If a tall indoor robot stops too hard, two small rollers under its nose must catch it. Your part holds one of them under the chassis.

Zero is the underside of the 3 mm steel floor plate, 63 mm above the floor. The plate has two M4 threads, 56 mm apart in the direction of travel, with the roller midway between them. The roller is 40 mm in diameter and 24 mm wide, and its axis lies 24 mm below the plate, across the direction of travel. It turns on a sleeve 25 mm long, which an M5 screw clamps from end to end.

In a catch the roller is pushed up with 500 N. Nothing but the roller may come nearer to the floor than 25 mm. Floors are mopped wet. 240 a year.

Two cheeks and a web make the simplest fork, and one blank gives all three. I laser cut it from 2 mm S235, bend both cheeks down, tumble it and zinc plate it against the wet floor. At 240 a year a stamping die wouldn't pay.

The cheeks stand 25 mm apart inside. They clamp the sleeve and leave the roller 0.5 mm on each side. Their 5.5 mm holes for the M5 screw lie 24 mm below the plate. Each cheek is 24 mm wide and ends 32 mm down, 31 mm above the floor, with corners rounded to 8 mm.

The web runs 72 mm along the direction of travel, so both 4.5 mm screw holes lie clear of the roller's fork. An upward push presses the web against the plate and doesn't load the screws. The M5 screw bears on 5 x 2 mm in each cheek, so 500 N makes 25 MPa there.

CAD program (build123d, mm):

```python
"""Roller bracket. z = 0 is the face on the bottom plate."""

from build123d import *

SHEET_T, SHEET_R = 2, 2  # steel sheet: thickness, inner bend radius
CLEAR = {3: 3.4, 4: 4.5, 5: 5.5, 6: 6.6}  # clearance holes
FLOOR_Z = 63
ROLLER_W = 24
ROLLER_Z = 39
FORK_X, ROLLER_HOLE = ROLLER_W / 2 + 0.5 + SHEET_T, 28
SIDES = (1, -1)  # right, left
UP = (0, 0, 1)
DOWN = (0, 0, -1)


def at(x, y, z, axis=UP):
    """A place whose z runs along axis."""
    return Plane((x, y, z), x_dir=(0, 1, 0) if axis[0] else (1, 0, 0), z_dir=axis).location


def across(s):
    return (s, 0, 0)


def block(xs, ys, zs, mode=Mode.ADD):
    """A box between two x, two y and two z."""
    with Locations(tuple(sum(v) / 2 for v in (xs, ys, zs))):
        Box(*(abs(b - a) for a, b in (xs, ys, zs)), mode=mode)


def span(half, middle=0):
    return (middle - half, middle + half)


def holes(places, d, depth=10):
    """A hole at each fastener or place, so deep to both sides."""
    with Locations(*(places.values() if isinstance(places, dict) else places)):
        Hole(d / 2, depth)


def outline(plane, points, radii=0):
    """A polygon with rounded corners."""
    with BuildSketch(plane) as sketch:
        with BuildLine():
            FilletPolyline(*points, radius=radii, close=True) if radii else Polyline(*points, close=True)
        make_face()
    return sketch.sketch


def folded(plane, points, t, r):
    """Section of a sheet whose one face runs through points; the metal lies to their left, and r is the inner radius."""
    points = [Vector(p) for p in points]
    ways = [(b - a).normalized() for a, b in zip(points, points[1:])]
    lefts = [Vector(-w.Y, w.X) for w in ways]
    other = [p + (a + b) * t / (1 + a.dot(b)) for p, a, b in zip(points, [lefts[0], *lefts], [*lefts, lefts[-1]])]
    outer = [a.cross(b).Z > 0 for a, b in zip(ways, ways[1:])]
    radii = r if isinstance(r, list) else [r] * len(outer)
    with BuildSketch(plane) as sketch:
        with BuildLine():
            FilletPolyline(*points, radius=[r + t * o for r, o in zip(radii, outer)])
            FilletPolyline(*other, radius=[r + t * (not o) for r, o in zip(radii, outer)])
            Line(points[0], other[0])
            Line(points[-1], other[-1])
        make_face()
    return sketch.sketch


def flange(a, b, out, up, height, t, r, relief=0):
    """Bends a flange on the outer corner line a to b: out leads from the sheet to that corner, up along the flange."""
    a, b, out, up = map(Vector, (a, b, out, up))
    way, root = (b - a).normalized(), -r - t
    plane = Plane(a, x_dir=out, z_dir=out.cross(up))
    if relief:
        notch = outline(Plane(a - way * relief, x_dir=out, z_dir=plane.z_dir), [(root - t / 2, -1), (20, -1), (20, t + 1), (root - t / 2, t + 1)])
        extrude(notch, (b - a).length + 2 * relief, dir=way, mode=Mode.SUBTRACT)
    extrude(folded(plane, [(root - t, 0), (0, 0), (0, height)], t, r), (b - a).length, dir=way)


drop = FLOOR_Z - ROLLER_Z
with BuildPart() as p:
    block(span(FORK_X - SHEET_T - SHEET_R), span(ROLLER_HOLE + 8), (-SHEET_T, 0))
    for s in SIDES:
        flange((s * FORK_X, -12, 0), (s * FORK_X, 12, 0), across(s), DOWN, drop + 8, SHEET_T, SHEET_R)
    fillet(p.edges().filter_by(Axis.X).group_by(Axis.Z)[0], 8)
    holes([at(0, s * ROLLER_HOLE, 0) for s in SIDES], CLEAR[4])
    holes([at(0, 0, -drop, across(1))], CLEAR[5], 20)

result = p.part
```
